Two rails, 15 mm high and with inner faces 356 mm apart, form the sides of one half of a wagon's floor. This cross-member joins them and supports three lengthwise slats, 10 mm square, which butt against it at the middle and 85 mm to either side, flush with its top. The slats bring it 250 N in all. The floor's boards lie directly on top, so nothing may stand proud. Ten a year.

The member is a short beam, and its top must lie level with the rails. I use 15 × 15 × 1 mm S235 tube, the same height as the rails, sawn to 356 mm so that its square ends meet their flat sides.

If the welds gave no stiffness at all, each end would carry 125 N, and the middle would see 125 × 178 − 83 × 85 = 15 N m. The section has 227 mm³, so the stress is 67 MPa against 235. The welded ends lower it further.

Below its 2 mm corner radius, the rung's face gives each 10 mm slat 8 mm of flat to land on.

Welding closes both ends. Heated air would then blow out through the last bit of weld, so a 3 mm vent goes through the bottom wall. It sits 42.5 mm from the middle, halfway between two slats and clear of their welds. The powder coat goes on after welding.

The model, in FreeCAD:

```python
"""Wide rung."""

import FreeCAD as App
import Part
from FreeCAD import Vector

RAIL_TUBE = (15, 15, 1, 2)
RAIL = RAIL_TUBE[0]
VENT = 3  # lets the air out of a tube that is welded shut
WIDE_X = 185.5
SLAT_PITCH = 85


def rounded_bar(width, height, radius, length):
    """A solid bar along X with rounded long edges, centred on the origin."""
    bar = Part.makeBox(length, width, height, Vector(-length / 2, -width / 2, -height / 2))
    long_edges = [e for e in bar.Edges if e.BoundBox.XLength > length / 2]
    return bar.makeFillet(radius, long_edges)


width, height, wall, radius = RAIL_TUBE
length = 2 * WIDE_X - RAIL

outside = rounded_bar(width, height, radius, length)
inside = rounded_bar(width - 2 * wall, height - 2 * wall, radius - wall, length)
vent = Part.makeCylinder(VENT / 2, height, Vector(SLAT_PITCH / 2, 0, 0), Vector(0, 0, -1))

result = outside.cut(inside).cut(vent)
Part.show(result)
```
